- Closes a bench stirrer from below and carries its load to the feet.
- Datum: case centreline, 25 mm in front of the motor's axis; y rearward; bench at z = 0.
- Cast cover: four M3-threaded bosses, 7 mm across, end at z = 33, at (±56, -48) and (±56, 72).
- Cover's skirt: 2.5 mm thick, 152.3 mm wide, rear at y = 112.1, front bowed (R570) to y = -113.9. Its edge is at z = 19 behind y = 37 and rises forward at 9.3°.
- Socket bay in the skirt: 64 mm wide, open rearward from y = 105, wall 1.6 mm.
- Rubber feet: 14 x 3 mm, at (±56, -70) and (±56, 90).
- Motor: 60 mm across at (0, 25), down to z = 9.
- Load: 100 N at (0, 25), so 100 x 73/120/2 = 30 N per rear boss.
- Staff lift the 1.2 kg unit by this part.
- Spills, 70% ethanol, IP42, 5 to 40 °C.
- 4,000 a year.

This part closes the case, takes 100 N to four feet and keeps spills out. At 4,000 a year a mould pays, and one PC-ABS moulding forms tub, towers and seal. Walls and floor are 2.5 mm.

Four hollow towers meet the cover's bosses. Their 7.6 mm bores admit a screw and its 7 mm washer from below, up to a 2.5 mm roof.

The rear towers stand 18 mm from their feet, so a web 1.5 mm thick and 12 mm high joins each pair. Without help from the floor it sees 30 x 18 / (1.5 x 12²/6) = 15 MPa; PC-ABS yields near 50.

A tongue rises 2.5 mm inside the skirt with 0.3 mm play. It runs unbroken, behind the bay too, so water entering the joint meets a wall.

The 3 mm lip overhangs the tub's sides by 7 to 9 mm, which gives fingers a hold. The floor's upper face, at z = 7.5, clears the motor by 1.5 mm. Recesses 1 mm deep locate the feet.

CAD program (CadQuery, mm):

```python
"""Lower shell."""

from math import copysign, cos, radians, sqrt, tan
import cadquery as cq

TOP = 59.5
GLASS_HALF = 71
GLASS_FRONT = -108.5
GLASS_REAR = 107
GLASS_T, MASK_T, TAPE_T = 3, 0.5, 1
MASK_Z = TOP - GLASS_T - MASK_T
BOW_R = 570  # of the front edges of glass and skirt
RIM, BEVEL_W, BEVEL_H, EDGE_R = 2, 2, 4, 0.8
SKIRT_R, SKIRT_DRAFT, FRONT_DRAFT = 5.5, 1.8, 7
SEAM_Z, SEAM_KINK, SEAM_ANGLE = 19, 37, 9.3  # level behind the kink, rising toward the front
WALL, ROOT_R = 2.5, 0.8  # of both shells
DECK_TOP = MASK_Z - TAPE_T
DECK_Z = DECK_TOP - WALL
SHORT_BOSS_Z = 48
LONG_BOSS_Z = 33
CASE_SCREWS = [(x, y) for x in (-56, 56) for y in (-48, 72)]
M3_CLEAR = 3.4
BAY_Y, BAY_W, BAY_R, BAY_WALL = 105, 64, 1.6, 1.6  # at the seam
LIP_H, LIP_OUT, LIP_CHAMFER = 3, 0.25, 0.6
TUB_Z, TUB_HALF, TUB_FRONT, TUB_REAR = 5, 66.5, -87.5, 110
TUB_BOW_R, TUB_FRONT_R, TUB_REAR_R = 300, 13, 2
TUB_SIDE_DRAFT, TUB_FRONT_DRAFT, TUB_REAR_DRAFT = 5, 25, 1.5
FLOOR_Z = TUB_Z + WALL
FEET = [(x, y) for x in (-56, 56) for y in (-70, 90)]
FOOT_BOSS_D, FOOT_BOSS_H, FOOT_BOSS_DRAFT = 19, 3, 15
FOOT_D, FOOT_H, FOOT_SEAT_D, FOOT_HOLLOW_D = 14, 3, 14.4, 12
TONGUE_H, TONGUE_T, TONGUE_PLAY = 2.5, 1.5, 0.3
TOWER_BORE, TOWER_WALL, WEB_T, WEB_H = 7.6, 2, 1.5, 10
DRAFT = 1  # of small moulded features


def slope(angle):
    return tan(radians(angle))


def plan(z, half, front, rear, front_r, rear_r=None, bow=BOW_R):
    """Outline at height z: straight sides and rear, bowed front, round corners."""
    corner = front + bow - sqrt(bow**2 - half**2)
    wire = (
        cq.Workplane(origin=(0, 0, z))
        .moveTo(half, corner)
        .lineTo(half, rear)
        .lineTo(-half, rear)
        .lineTo(-half, corner)
        .threePointArc((0, front), (half, corner))
        .close()
        .val()
    )
    outline = cq.Face.makeFromWires(wire)
    outline = outline.fillet2D(front_r, [v for v in outline.Vertices() if v.Y < 0])
    return outline.fillet2D(rear_r or front_r, [v for v in outline.Vertices() if v.Y > rear - 0.01])


def ruled(*faces):
    return cq.Workplane(obj=cq.Solid.makeLoft([face.outerWire() for face in faces], True))


def taper(places, z0, z1, d, draft):
    """Round bosses or cores, d across at z0, that widen by their draft toward z1."""
    wide = d + 2 * abs(z1 - z0) * slope(draft)
    low, high = (d, wide) if z1 > z0 else (wide, d)
    return cq.Compound.makeCompound(
        [cq.Solid.makeCone(low / 2, high / 2, abs(z1 - z0), cq.Vector(x, y, min(z0, z1))) for x, y in places]
    )


def block(at, z0, z1, size, draft, r=0):
    """A rib, window or notch of that size at z0, that widens by its draft toward z1."""
    grow = abs(z1 - z0) * slope(draft)
    sections = []
    for z, more in ((z0, 0), (z1, grow)):
        wire = cq.Workplane(origin=(*at, z)).rect(size[0] + 2 * more, size[1] + 2 * more).val()
        section = cq.Face.makeFromWires(wire)
        if r:
            section = section.fillet2D(r + more, section.Vertices())
        sections.append(section)
    return ruled(*sections)


def below_seam(lift=0):
    """All that lies under the seam of the two shells, raised by lift."""
    reach, z = 170, SEAM_Z + lift
    return (
        cq.Workplane("YZ")
        .polyline([(-reach, -60), (reach, -60), (reach, z), (SEAM_KINK, z), (-reach, z + (reach + SEAM_KINK) * slope(SEAM_ANGLE))])
        .close()
        .extrude(reach, both=True)
    )


def skirt_plan(z, inset=0):
    out, drop = RIM + BEVEL_W - inset, TOP - BEVEL_H - z
    side, front = out + drop * slope(SKIRT_DRAFT), out + drop * slope(FRONT_DRAFT)
    return plan(z, GLASS_HALF + side, GLASS_FRONT - front, GLASS_REAR + side, max(SKIRT_R - inset, 1.5))


def skirt(inset=0):
    """The body within the skirt's outer face, moved in by inset."""
    return ruled(skirt_plan(TUB_Z, inset), skirt_plan(DECK_Z, inset))


def bay(grow, draft):
    """The bay's outline, grown all round at the seam, and widening upward by its draft."""
    grow -= SEAM_Z * slope(draft)
    return block((0, BAY_Y + BAY_W / 2), 0, DECK_Z, (BAY_W + 2 * grow, BAY_W + 2 * grow), draft, BAY_R + grow)


def tub(inset=0):
    """The tub under the lip, moved in by inset."""
    def level(z):
        rise = z - TUB_Z
        return plan(z, TUB_HALF - inset + rise * slope(TUB_SIDE_DRAFT), TUB_FRONT + inset / cos(radians(TUB_FRONT_DRAFT)) - rise * slope(TUB_FRONT_DRAFT),
                    TUB_REAR - inset + rise * slope(TUB_REAR_DRAFT), TUB_FRONT_R - inset, max(TUB_REAR_R - inset, 1), TUB_BOW_R)
    return ruled(level(TUB_Z + inset), level(SHORT_BOSS_Z)).cut(bay(BAY_WALL + TONGUE_PLAY + TONGUE_T - WALL + inset, -TUB_REAR_DRAFT))


def tower_bores():
    return taper(CASE_SCREWS, LONG_BOSS_Z - WALL, TUB_Z, TOWER_BORE, DRAFT)


def foot_hollows():
    """They keep the floor even over the foot bosses."""
    return taper(FEET, FOOT_H + WALL, FLOOR_Z, FOOT_HOLLOW_D, FOOT_BOSS_DRAFT)


def make_lower_shell():
    sole = TUB_Z - FOOT_BOSS_H
    towers = taper(CASE_SCREWS, LONG_BOSS_Z, FLOOR_Z, TOWER_BORE + 2 * TOWER_WALL, DRAFT)

    lip = (
        skirt(-LIP_OUT)
        .intersect(below_seam())
        .faces()
        .filter(lambda f: f.normalAt().z > 0.9)
        .edges()
        .filter(lambda e: abs(e.Center().y - SEAM_KINK) > 0.01)  # all but the kink
        .chamfer(LIP_CHAMFER)
        .cut(below_seam(-LIP_H))
        .cut(bay(-LIP_OUT, DRAFT))
    )

    # unbroken all round, behind the bay too
    within = skirt(WALL + TONGUE_PLAY).intersect(below_seam(TONGUE_H))
    core = (
        cq.Workplane(obj=skirt_plan(SHORT_BOSS_Z - 2 * TONGUE_H, WALL + TONGUE_PLAY + TONGUE_T))
        .wires()
        .toPending()
        .extrude(TOP, both=True)
    )
    tongue = (
        within.cut(core)
        .union(bay(2 * WALL, 0).intersect(within))
        .cut(below_seam(-1))
        .cut(bay(BAY_WALL + TONGUE_PLAY, SKIRT_DRAFT))
    )

    # inside the tub, between the screw towers
    room = tub(WALL).cut(towers).faces("<Z").edges().fillet(ROOT_R)
    for x, y in CASE_SCREWS:  # webs from the towers to the side walls
        room = room.cut(block(((x + copysign(TUB_HALF, x)) / 2, y), FLOOR_Z + WEB_H, FLOOR_Z, (TUB_HALF - abs(x), WEB_T), DRAFT))
    room = room.cut(block((0, CASE_SCREWS[0][1]), FLOOR_Z + WEB_H / 2, FLOOR_Z, (2 * CASE_SCREWS[-1][0], WEB_T), DRAFT))

    shell = (
        tub()
        .intersect(below_seam(-1))
        .faces("<Z")
        .edges()
        .fillet(EDGE_R)
        .union(lip)
        .union(tongue)
        .union(towers)
        .union(taper(FEET, sole, TUB_Z, FOOT_BOSS_D - 2 * FOOT_BOSS_H * slope(FOOT_BOSS_DRAFT), FOOT_BOSS_DRAFT))
        .cut(room)
        .cut(foot_hollows())
        .cut(taper(FEET, FOOT_H, sole, FOOT_SEAT_D, DRAFT))
    )
    for (x, y), (_, foot) in zip(CASE_SCREWS, FEET):  # webs that lead the load from each tower across its foot
        end = foot + copysign(FOOT_D / 2, foot)
        shell = shell.union(block((x, (y + end) / 2), FLOOR_Z + WEB_H, FOOT_H + WALL, (WEB_T, abs(end - y)), DRAFT))
    return (
        shell.cut(tower_bores())
        .copyWorkplane(cq.Workplane(origin=(0, 0, LONG_BOSS_Z)))
        .pushPoints(CASE_SCREWS)
        .hole(M3_CLEAR, WALL)
    )


result = make_lower_shell()
```
